A print head hinges between two aluminium cheeks and, when lowered, must rest on something that can be adjusted to level it. That is this part's job; it also keeps the cheeks apart at their free end.
- Cheeks: 62.1 apart, 12 thick, each with two 6.6 holes, 16 apart front to back.
- From the head's pivot: the holes' midpoint is 120 forward and 52 below; the head's flat underside is 31 below. The blades are 250 forward.
- An M8 hexagon screw with a 5.3 high head touches the head from below, midway between the cheeks, and is locked by a nut underneath.
- The head's weight makes 30 N m about the pivot; assume that nothing else carries it.
- Room below ends 70 under the pivot, apart from screw and nut. 60 a year.

Resting 120 from the pivot, the head presses with 30/0.120 = 250 N, so this is a small block: 6061, milled to 62.1 x 32 x 20. The length is the one size that matters, because it sets the gap in which the head swings.

The top face lies 42 below the pivot, 11 under the head. The levelling screw's head fills 5.3 of that, and the other 5.7 is room for adjustment. Its M8 thread goes right through the 20 mm, which keeps the screw upright. One turn moves the blades by 1.25 x 250/120 = 2.6 mm.

Each end has two M6 threads, 15 deep. Two screws at each end stop the bar from turning, and at 32 wide there is 5 mm of metal outside each thread. The end holes stop well short of the middle one.

CAD program (FreeCAD, mm):

```python
"""Rest bar, drawn from the middle of its underside, which lies 120 forward of the head's pivot and 62 below it."""

import FreeCAD as App
import Part
from FreeCAD import Vector

X = Vector(1, 0, 0)
Z = Vector(0, 0, 1)
SIDES = (-1, 1)
MIDDLE = [(0, 0)]


def pair(size):
    """Two values, size apart."""
    return -size / 2, size / 2


def grid(us, vs):
    return [(u, v) for u in us for v in vs]


PITCH = {3: 0.5, 4: 0.7, 5: 0.8, 6: 1, 8: 1.25, 10: 1.5, 12: 1.75, 16: 2}
PLAY = 0.05
HEAD_ARM = 62
CHEEK_X = HEAD_ARM / 2 + PLAY
REST_BAR = (32, 20)
REST_SCREWS = grid(pair(16), [10])


def on_x(x, spots):
    return [Vector(x, u, v) for u, v in spots]


def on_z(z, spots):
    return [Vector(u, v, z) for u, v in spots]


def drill(shape, points, way, d, depth):
    for p in points:
        shape = shape.cut(Part.makeCylinder(d / 2, depth, p, way))
    return shape


def tap(shape, points, way, m, depth, blind=False):
    """Tapped holes at the major diameter; under a blind one the tap drill runs three pitches on."""
    shape = drill(shape, points, way, m, depth)
    if blind:
        pitch = PITCH[m]
        shape = drill(shape, points, way, round(m - pitch + 0.01, 1), depth + 3 * pitch)
    return shape


width, height = REST_BAR
part = Part.makeBox(2 * CHEEK_X, width, height, Vector(-CHEEK_X, -width / 2, 0))
part = tap(part, on_z(0, MIDDLE), Z, 8, height)
for s in SIDES:
    part = tap(part, on_x(s * CHEEK_X, REST_SCREWS), X * -s, 6, 15, blind=True)

result = part
Part.show(result)
```
